A lever for compound hand shears. Two are used per tool, one each side, so 200,000 a year; a single part for both sides is wanted.

Datum: the axis of the pivot that joins the two handles. x runs to the rear, y away from the other handle.

- Pivot screw: 4.88 mm. Between the handles' pivot ends sits a spring coil 17 mm across and 7.1 mm wide.
- A jaw shank, 7.2 mm thick and centred on the tool's middle plane, is pinned at x = 29.5, y = 12 by a 4.88 mm screw.
- The handles swing 31 degrees. Shut, they must stop each other. Open, a flat shoulder on the shank arrives at x = 26.5, from y = 21.5 to 28, and must be stopped there.
- A plastic grip, 21 mm thick, pushes on from the rear and must stay on. It starts about 65 mm behind the pivot.
- Hand load: 400 N at x = 120. This puts 1,630 N on the shank pin and 1,230 N on the pivot.
- Rain, grit and knocks.

The handle must straddle the shank, and 200,000 a year pays for press tools. A channel folded from 2 mm C45 does both jobs; it is then hardened and painted black.

Inside it is 7.4 mm wide, 0.2 mm over the shank. At the pivot one ear stays flat and the other steps out by 2.3 mm. A second handle turned over nests into the first with 0.3 mm between ears, so one part fits both sides. Holes are 5.1 mm.

The inner edges butt against the other handle's when shut, from about x = 24 to 29. The back begins at x = 26.5, where its front end stops the shoulder.

Behind the shank the channel widens to 16 mm outside, then narrows toward its end at x = 150, so that a grip slides on. A 0.6 mm barb on each edge holds it. Bending where the grip starts is about 140 MPa at full load.

The part in CadQuery (millimetres):

```python
"""Handle."""

from math import acos, atan2, cos, hypot, radians, sin, tan
import cadquery as cq

LINK = (29.5, 12)  # link screw, from the handle pivot
SHEET, CHANNEL = 2, 3.7  # thickness; half the inside width
CHEEK = CHANNEL + SHEET
STEP, STEP_X, STEP_RUN, STEP_R = SHEET + 0.3, 19, 4, 3  # one ear is stepped out, over the other handle's flat ear
EAR_R, EDGE_ANGLE = 8.5, 16
STOP_FROM, STOP_TO, STOP_Y = 18, 29, 0.1  # shut, the handles' edges butt along this length; room for burr and paint
BACK = (26.5, 21.5)  # where the back begins; ahead of it the ears stay flat, clear of the shank
MOUTH_X, TAIL_X, SOCKET_X = 63, 150, 166  # tail and socket
HANDLE_HOLE, RIM_Y = 5.1, -16
CHANNEL_ROWS = [  # x, back, half width, corner radius
    (-12, 26, CHEEK, 5), (BACK[0], 26, CHEEK, 5), (36, 25.6, CHEEK, 5), (43, 25.3, 6, 5.2),
    (56, 24.7, 7.6, 6.8), (MOUTH_X, 24.4, 8, 7.2), (SOCKET_X, 23.4, 7, 6.2)]
TAIL_EDGE = [(85, 12.6), (105, 14.6), (TAIL_X, 15.6)]
BARB_X, BARB_L, BARB_H = 138, 4, 0.6  # a barb on each edge of the tail snaps into the grip


def inner_edge(x):
    """The y of a handle's inner edge behind the stop."""
    return STOP_Y + (x - STOP_TO) * tan(radians(EDGE_ANGLE))


def tail_edge(x):
    """The y of that edge near the tail's end."""
    (x0, y0), (x1, y1) = TAIL_EDGE[1:]
    return y0 + (y1 - y0) * (x - x0) / (x1 - x0)


def u_section(x, back, below, above, radius):
    return (
        cq.Workplane("YZ", origin=(x, 0, 0))
        .moveTo(RIM_Y, -below)
        .lineTo(back - radius, -below)
        .tangentArcPoint((radius, radius))
        .lineTo(back, above - radius)
        .tangentArcPoint((-radius, radius))
        .lineTo(RIM_Y, above)
        .close()
    )


def channel(inset):
    """The room within a handle's outer skin, less inset."""
    rows = [(x, back - inset, half - inset, radius - inset) for x, back, half, radius in CHANNEL_ROWS]
    nose, back, half, radius = rows[0]

    # the stepped ear
    slope = atan2(STEP, STEP_RUN)
    x = STEP_X - inset * tan(slope / 2)
    r1, r2 = STEP_R + SHEET - inset, STEP_R + inset
    step = (
        cq.Workplane("XZ")
        .moveTo(nose, 0)
        .lineTo(nose, half + STEP)
        .lineTo(x - r1 * tan(slope / 2), half + STEP)
        .tangentArcPoint((r1 * sin(slope), -r1 * (1 - cos(slope))))
        .lineTo(x + STEP_RUN + r2 * tan(slope / 2) - r2 * sin(slope), half + r2 * (1 - cos(slope)))
        .tangentArcPoint((r2 * sin(slope), -r2 * (1 - cos(slope))))
        .lineTo(BACK[0], half)
        .lineTo(BACK[0], 0)
        .close()
        .extrude(30, both=True)
    )
    ear = u_section(nose, back, half, half + STEP + 0.1, radius).extrude(BACK[0] - nose).intersect(step)

    sections = [u_section(x, back, half, half, radius).val() for x, back, half, radius in rows]
    return ear.union(cq.Workplane(obj=cq.Solid.makeLoft(sections, True)))


def ear_tangent(x, y, side):
    """Where a line from (x, y) touches the ear's round end."""
    angle = atan2(y, x) + side * acos(EAR_R / hypot(x, y))
    return EAR_R * cos(angle), EAR_R * sin(angle)


foot, top = ear_tangent(STOP_FROM, STOP_Y, -1), ear_tangent(*BACK, 1)
barb_y = tail_edge(BARB_X)
barb = (
    cq.Workplane("XY")
    .polyline([(BARB_X, barb_y - BARB_H), (BARB_X + 2 * BARB_L, barb_y + BARB_H), (BARB_X, barb_y + BARB_H)])
    .close()
    .extrude(12, both=True)
)
profile = (
    cq.Workplane("XY")
    .moveTo(*top)
    .threePointArc((-EAR_R, 0), foot)
    .polyline(
        [(STOP_FROM, STOP_Y), (STOP_TO, STOP_Y), (MOUTH_X, inner_edge(MOUTH_X)), *TAIL_EDGE,
         (TAIL_X, 30), (BACK[0], 30), BACK],
        includeCurrent=True,
    )
    .close()
    .extrude(12, both=True)
    .union(barb)
)
holes = cq.Workplane("XY").pushPoints([(0, 0), LINK]).circle(HANDLE_HOLE / 2).extrude(12, both=True)

handle = channel(0).cut(channel(SHEET)).intersect(profile).cut(holes)

result = handle
```
